If the pump of a glass lifter stops, a small tank keeps vacuum in reserve for the pads. This part is the tank's wall. Heights are from the top of the tank's foot, positions from its centre.

- Reserve: at least 0.5 L.
- Below, a steel foot with a 76 mm square body and two ears, 16 mm wide and level with its top, that run out under the walls at −x and +x; above, a steel lid of 76 mm square and 4 mm thickness. Both joints must stay airtight for life.
- Room between foot and lid: up to 111 mm high, 82 mm square.
- One G1/8 hose elbow enters the face at −x, 14 mm up. Its thread is 6 mm long.
- Inside pressure falls to nearly full vacuum, 0.1 MPa below the air outside, many times a day.
- It sits in a covered box outdoors.
- 400 a year.

A length of square steel tube is the simplest wall between a square foot and a square lid, and it welds airtight to both. S355 tube of 80 × 80 × 4 mm leaves a 2 mm ledge round the 76 mm plates for the weld, which at the foot's ears steps up over the ear without a break. Sawn to 108 mm, it holds 7.2 × 7.2 × 10.8 cm = 0.56 L and keeps within the height.

Outside air presses the flat walls in. A 72 mm wide strip held at both edges sees 0.5 × 0.1 × (72/4)² = 16 MPa, so repeated pumping does no harm.

The port is drilled and tapped straight into the wall at 14 mm. Four millimetres hold a little over four turns of G1/8, enough for a hose elbow under vacuum, and no boss has to be welded on. It is cut before welding, while chips still fall out of the open tube. It then lets out the hot air, which in a closed tank would blow through the last of the weld. A tap run through afterwards trues the thread, and the tank is blown out, since a chip drawn into the pump's check valve could let the reserve leak away. The outside is powder coated with the port masked.

CAD program (CadQuery, mm):

```python
"""Tank shell."""

import cadquery as cq

PORT_D = 9.73
TUBE_R = 7
TANK = 80
TANK_WALL = 4
TANK_H = 108
TANK_PORT_Z = 14

bore = TANK - 2 * TANK_WALL

inside = (
    cq.Workplane("XY")
    .rect(bore, bore)
    .extrude(TANK_H)
    .edges("|Z")
    .fillet(TUBE_R - TANK_WALL)
)

port = (
    cq.Workplane("YZ", origin=(-TANK / 2, 0, TANK_PORT_Z))
    .circle(PORT_D / 2)
    .extrude(2 * TANK_WALL)
)

result = (
    cq.Workplane("XY")
    .rect(TANK, TANK)
    .extrude(TANK_H)
    .edges("|Z")
    .fillet(TUBE_R)
    .cut(inside)
    .cut(port)
)
```
